Two of an underwater vehicle's four thrusters need a left-handed propeller, to balance the reaction of the right-handed ones. The datum is the motor's axis at the seat on top of its rotor.

- The duct's bore is 85 mm.
- The rotor is 37.3 mm across. Its end face lies 1 mm below the seat and has six windows, each 7.9 mm radially by 6.8 mm across, at a radius of 11.5 mm. This end is 1.5 mm thick, and the fixed windings begin 3 mm below the seat.
- An M5 stud, 16 mm long, rises from the seat. A cone, washer and nut must also fit on it.
- Thrust is 20 N both ways at about 3,100 rpm. Steady torque is at most 0.24 N m, peak 0.35 N m.
- It runs in pool water and may catch debris, so students must be able to make spares.
- Two are needed a year.

Equal thrust both ways rules out a normal cambered blade. Both faces are arched alike, and both edges are rounded and 1.2 mm thick, which two beads of a printer can form. I print it in PETG in fine layers, so the club can replace a broken one overnight.

The diameter is 82 mm, which leaves 1.5 mm to the duct. Three blades have a 60 mm pitch and thin from about 2.8 mm at the hub to 1.8 mm at the tip. Each carries 6.7 N about 10 mm outside the hub, which bends its root at roughly 4 MPa.

The 43 mm hub is a cup over the rotor, so the motor takes little extra length. Friction under the nut isn't trusted with the torque: three lugs enter the rotor's windows and carry 0.35 / (3 × 0.0115) = 10 N each at peak. The 4 mm web leaves 12 mm of stud for cone, washer and nut.

The model, in CadQuery:

```python
"""Left propeller."""

import math
import cadquery as cq

SPOKE_R, SPOKE_WINDOW = 11.5, (7.9, 6.8)
PROP_D, PROP_PITCH, BLADES, BLADE_SWEEP = 82, 60, 3, 50
BLADE_SECTIONS = [(17, 3), (25, 2.6), (33, 2.2), (42, 1.8)]  # radius and thickness
BLADE_EDGE = 1.2  # thickness of both rounded edges, over two beads of the printer
PROP_HUB, PROP_WALL, PROP_WEB, PROP_L = 43, 2.3, 4, 17
STUD_HOLE = 5.2


def blade_section(plane, chord, thick):
    """Two arched faces between rounded edges, which are alike, since the blade pushes both ways."""
    x, y = (chord - BLADE_EDGE) / 2, BLADE_EDGE / 2
    return (
        cq.Workplane(plane)
        .moveTo(x, y)
        .threePointArc((0, thick / 2), (-x, y))
        .tangentArcPoint((-x, -y), relative=False)
        .threePointArc((0, -thick / 2), (x, -y))
        .tangentArcPoint((x, y), relative=False)
        .close()
        .val()
    )


def make_right_propeller():
    """The web's outer face lies on z = 0 and the motor's seat at z = 4; z points toward the motor.
    The cup goes over the rotor, in whose windows three lugs take the torque."""
    sections = []
    for radius, thick in BLADE_SECTIONS:
        angle = math.atan2(PROP_PITCH, math.tau * radius)
        chord = 2 * radius * math.tan(math.radians(BLADE_SWEEP / 2)) / math.cos(angle)
        plane = cq.Plane(
            origin=(radius, 0, PROP_L / 2),
            xDir=(0, math.cos(angle), math.sin(angle)),
            normal=(1, 0, 0),
        )
        sections.append(blade_section(plane, chord, thick))
    blade = cq.Workplane(obj=cq.Solid.makeLoft(sections)).intersect(
        cq.Workplane("XY").circle(PROP_D / 2).extrude(PROP_L)
    )

    prop = cq.Workplane("XY").circle(PROP_HUB / 2).extrude(PROP_L)
    for i in range(BLADES):
        prop = prop.union(blade.rotate((0, 0, 0), (0, 0, 1), i * 360 / BLADES))

    seat = cq.Workplane("XY", origin=(0, 0, PROP_WEB))
    cup = seat.circle(PROP_HUB / 2 - PROP_WALL).extrude(PROP_L)
    lugs = seat.polarArray(SPOKE_R, 30, 360, 3).box(
        4, SPOKE_WINDOW[1] - 0.4, 2.4, centered=(True, True, False)
    )
    stud_hole = cq.Workplane("XY").circle(STUD_HOLE / 2).extrude(PROP_WEB)
    return prop.cut(cup).union(lugs).cut(stud_hole)


result = make_right_propeller().mirror("YZ")
```
